In a plug whose housing turns round its pins, this part holds three contact rings in the housing and keeps them apart at 125 V. 500,000 a year.

Heights are from the housing's wall-side face; radii from the turning axis.
- Rings, 0.5 mm thick, track faces at 7.0: live r 11.7 to 15.4, neutral 6.5 to 10.15, ground a disc of r 4.9. Each has a solder tab 3.8 wide, standing back to 12.4.
- Springs slide on r 12.1 to 14.7, 6.7 to 9.4 and 2.8 to 3.55, and must ride on metal only.
- The pin disc, r 16.1, has its back at 4.0. It must be stopped at 4.4, under a 200 N push.
- Front housing: bore r 16.4, ending at 7.5, and open to the neck for about 50° on each side of the neck's middle line. Back housing: recess r 17.3, with its step at 8.7.
- Two posts, 4.5 across, at 19.5 along the neck and 4.8 to each side.
- Tabs get soldered.

The rings need exact places and solid insulation, so the carrier is moulded round them in PBT-GF30 V0, which stands soldering nearby better than ABS would.

A flange of r 17.15, 1.2 mm thick, is clamped between the housing halves. A key 4.8 wide runs out between the two posts and stops the carrier from turning. Towards the pin disc a rim of r 15.1 to 16.2 reaches to 4.4 and stops it. The push of 200 N falls on about 98 mm², 2 MPa.

The plastic laps 0.25 to 0.3 mm over the rings' outer edges to hold them in. The groove floors lie 0.3 mm behind the tracks, so the springs touch metal first. Between live and neutral a wall 1.4 wide stands 0.6 above the tracks and makes the surface path about 3 mm.

The 24 holes in the back, 1.6 across, are left by pins that clamp the rings in the mould.

The part in CadQuery (millimetres):

```python
"""Ring carrier. Moulded round the slip rings; its rim and the walls between the poles lap over their edges"""

from math import radians, tan
import cadquery as cq

HEAD_R = 19
PLUG_SEAM = 7.5
PLUG_DRAFT = 1
BORE_R = 16.3
DISC_T = 4
END_FLOAT = 0.4
RING_Z, RING_T, RING_BEND, TAB_W, TAB_H, TAB_HOLE, TAB_HOLE_Z = 7, 0.5, 0.5, 3.8, 5.4, 2.1, 3.6
LIVE_RING = dict(inner=11.7, outer=15.4, groove=(11.3, 15.1), track=13.2, root=15.25, way=1, angle=30, pins=12)
NEUTRAL_RING = dict(inner=6.5, outer=10.15, groove=(5.9, 9.9), track=7.85, root=6.3, way=-1, angle=-35, pins=8)
GROUND_RING = dict(inner=0, outer=4.9, groove=(0, 4.6), track=2.8, root=4.1, way=1, angle=145, pins=4, flat=4.1)
RINGS = [LIVE_RING, NEUTRAL_RING, GROUND_RING]
CARRIER_R, CARRIER_FACE, CARRIER_BACK, KEY_X, KEY_W = 17.15, 6.4, 8.7, 21, 4.8
RING_NEST, HOLD_D, TAB_COVER = 0.3, 1.6, 0.6  # in the mould each ring lies in a nest and is clamped by pins
RIM_R = LIVE_RING["groove"][1]


def level(z):
    return cq.Workplane("XY", origin=(0, 0, z))


def bent_strip(ring):
    """Section of a strip that runs out from the track and bends up into the tab."""
    root, way = ring["root"], ring["way"]
    inside, outside = root + way * RING_BEND, root + way * (RING_BEND + RING_T)
    return (
        cq.Workplane("XZ")
        .moveTo(ring["track"], 0)
        .lineTo(root, 0)
        .tangentArcPoint((outside, RING_BEND + RING_T), relative=False)
        .lineTo(outside, TAB_H)
        .lineTo(inside, TAB_H)
        .lineTo(inside, RING_BEND + RING_T)
        .tangentArcPoint((root, RING_T), relative=False)
        .lineTo(ring["track"], RING_T)
        .close()
    )


def make_ring(ring):
    """A flat track with a solder tab that stands up through the carrier."""
    hole = cq.Workplane("YZ", origin=(-HEAD_R, 0, TAB_HOLE_Z)).circle(TAB_HOLE / 2).extrude(2 * HEAD_R)
    tab = bent_strip(ring).extrude(TAB_W / 2, both=True).cut(hole)
    back, front = ring_flats(ring)
    flats = level(0).box(front - back, 2 * HEAD_R, RING_T, centered=(False, True, False)).translate((back, 0, 0))
    return annulus(ring["inner"], ring["outer"], 0, RING_T).intersect(flats).union(tab)


def annulus(inner, outer, z, height):
    plan = level(z).circle(outer)
    if inner:
        plan = plan.circle(inner)
    return plan.extrude(height)


def ring_flats(ring):
    """The ground ring is cut back from the neutral tab, and a ring beside an outer tab's bend; each flat lies outside the spring's path."""
    return -ring.get("flat", HEAD_R), ring["root"] - RING_T / 2 if ring["way"] > 0 else HEAD_R


def tab_x(ring):
    return ring["root"] + ring["way"] * (RING_BEND + RING_T / 2)


def hold_down_pins(ring):
    """The mould's pins, which press the rings on their lands near the lapped edge."""
    length = CARRIER_BACK - RING_Z - RING_T
    pin = cq.Solid.makeCone(HOLD_D / 2, HOLD_D / 2 + length * tan(radians(PLUG_DRAFT)), length)
    return (
        level(RING_Z + RING_T)
        .polarArray(ring["outer"] - HOLD_D, ring["angle"] + 180 / ring["pins"], 360, ring["pins"])
        .eachpoint(lambda at: pin.moved(at), useLocalCoordinates=True)
    )


carrier = level(PLUG_SEAM).circle(CARRIER_R).extrude(CARRIER_BACK - PLUG_SEAM)
# the rim centres it in the plug front and takes the disc's thrust
carrier = carrier.union(level(DISC_T + END_FLOAT).circle(BORE_R - 0.1).extrude(PLUG_SEAM - DISC_T - END_FLOAT))
carrier = carrier.cut(level(0).circle(RIM_R).extrude(CARRIER_FACE))

# a pad covers the live tab's bend
pad = (
    level(CARRIER_FACE)
    .center(tab_x(LIVE_RING), 0)
    .box(RING_T + 2 * TAB_COVER, TAB_W + 2 * TAB_COVER, PLUG_SEAM - CARRIER_FACE, centered=(True, True, False))
    .rotate((0, 0, 0), (0, 0, 1), LIVE_RING["angle"])
)
carrier = carrier.union(pad)

# the rings stand proud of the grooves' floors, so that no spring can ride on plastic
for ring in RINGS:
    carrier = carrier.cut(annulus(*ring["groove"], CARRIER_FACE, RING_Z + RING_NEST - CARRIER_FACE))

# key between the screw posts
key = (
    level(PLUG_SEAM)
    .center(RIM_R, 0)
    .box(KEY_X - RIM_R, KEY_W, CARRIER_BACK - PLUG_SEAM, centered=(False, True, False))
)
carrier = carrier.union(key)

for ring in RINGS:
    insert = make_ring(ring).rotate((0, 0, 0), (0, 0, 1), ring["angle"]).translate((0, 0, RING_Z))
    carrier = carrier.cut(insert).cut(hold_down_pins(ring))

result = carrier
```
